- Cap over the plugs on the back of a servo motor at a robot's elbow. Datum: centre of the motor's rear face, z away from the motor.
- Motor face: 100 mm square, corners cut by 29 mm and rounded R15; M5 threads 11 mm deep at (±44, ±15).
- A gasket, 1.2 mm when squeezed, lies between.
- Two plugs, 12 x 16 mm, stand 26 mm high at (±13, 0). Their cables, 8 and 6 mm thick, leave towards +y, 18 mm above the face.
- Each cable passes a gland: M16 x 1.5, thread 6 mm long, hexagon 19 across flats.
- Hosed down, IP67; it gets knocked.
- 1,500 a year.

The cables set the layout. I put both gland threads 17 mm above the rim, which with the gasket is level with the plugs, so each cable runs straight in. Each gland seats on a 24 mm spot face, wide enough for its hexagon. The roof is 41 mm up inside, 16 mm above the plugs.

A356 in a permanent mould suits a stiff cup at 1,500 a year. The outside is 102 mm square and 46 high, with 2° of draft. The inside follows the motor's cut-off corners, 5 mm in, so the rim bears all round the gasket. Walls of about 6 mm leave the glands some 4.7 mm of thread. The outside's corners are cut too, by 24 mm. Merely rounded by 12 mm, they would be solid metal 22 mm thick, freeze last and shrink porous. The cut leaves 10 mm of metal there and keeps the gland seats whole.

Four posts run the full height round the screw holes. The M5 x 55 screws then clamp solid metal and don't bend the roof. Only the rim, holes and gland seats are machined.

CAD program (CadQuery, mm):

```python
"""Elbow motor cover. Here z = 0 is its rim, which the gasket holds 1.2 above the motor's face."""

import math
import cadquery as cq

STOCK = 3  # on cast faces that are machined
DRAFT = 2
SIDE, CORNER, COVER = 100, 29, 46  # the elbow motor's rear end, and the height of its cover
WALL = 5
CLEAR = 5.5
GLAND, GLANDS = 16, [(-13, 17), (13, 17)]  # in the side of a motor cover


def corners(u, v):
    return [(a * u, b * v) for a, b in ((1, 1), (-1, 1), (-1, -1), (1, -1))]


def motor_end(half, short, radius):
    """The outline of a motor's bevelled rear end."""
    points = sorted(corners(half, short) + corners(short, half), key=lambda p: math.atan2(p[1], p[0]))
    return cq.Sketch().polygon(points + points[:1]).vertices().fillet(radius)


half, short = SIDE / 2, SIDE / 2 - CORNER
cover_screws = corners(half - 6, short - 6)
wall = half + 1

# Its corners are cut by 5 less than the motor's, clear of the gland seats.
skin = (
    cq.Workplane("XY", origin=(0, 0, -STOCK))
    .placeSketch(motor_end(wall, wall - (CORNER - 5), 15))
    .extrude(COVER + STOCK, taper=DRAFT)
    .faces(">Z")
    .edges()
    .fillet(1)
)

room = (
    cq.Workplane("XY", origin=(0, 0, -STOCK))
    .placeSketch(motor_end(half - WALL, short - WALL * math.tan(math.radians(22.5)), 15 - WALL))
    .extrude(COVER + STOCK - WALL, taper=DRAFT)
    .faces(">Z")
    .edges()
    .fillet(3)
)

# Round bosses for the screws, with draft
boss_height = COVER - 4 + STOCK
boss_tip = 14 / 2 - boss_height * math.tan(math.radians(DRAFT))
for x, y in cover_screws:
    boss = cq.Solid.makeCone(boss_tip, 14 / 2, boss_height, cq.Vector(x, y, -STOCK), cq.Vector(0, 0, 1))
    room = room.cut(cq.Workplane(obj=boss))

# The rim is machined at z = 0
cover = skin.cut(room).cut(cq.Workplane("XY").rect(2 * SIDE, 2 * SIDE).extrude(-2 * STOCK))

screws = cq.Workplane("XY").pushPoints(cover_screws).circle(CLEAR / 2).extrude(COVER)
gland_seats = cq.Workplane("XZ", origin=(0, wall, 0)).pushPoints(GLANDS).circle(24 / 2).extrude(2)
glands = cq.Workplane("XZ", origin=(0, wall, 0)).pushPoints(GLANDS).circle(GLAND / 2).extrude(2 + 7)

result = cover.cut(screws).cut(gland_seats).cut(glands)
```
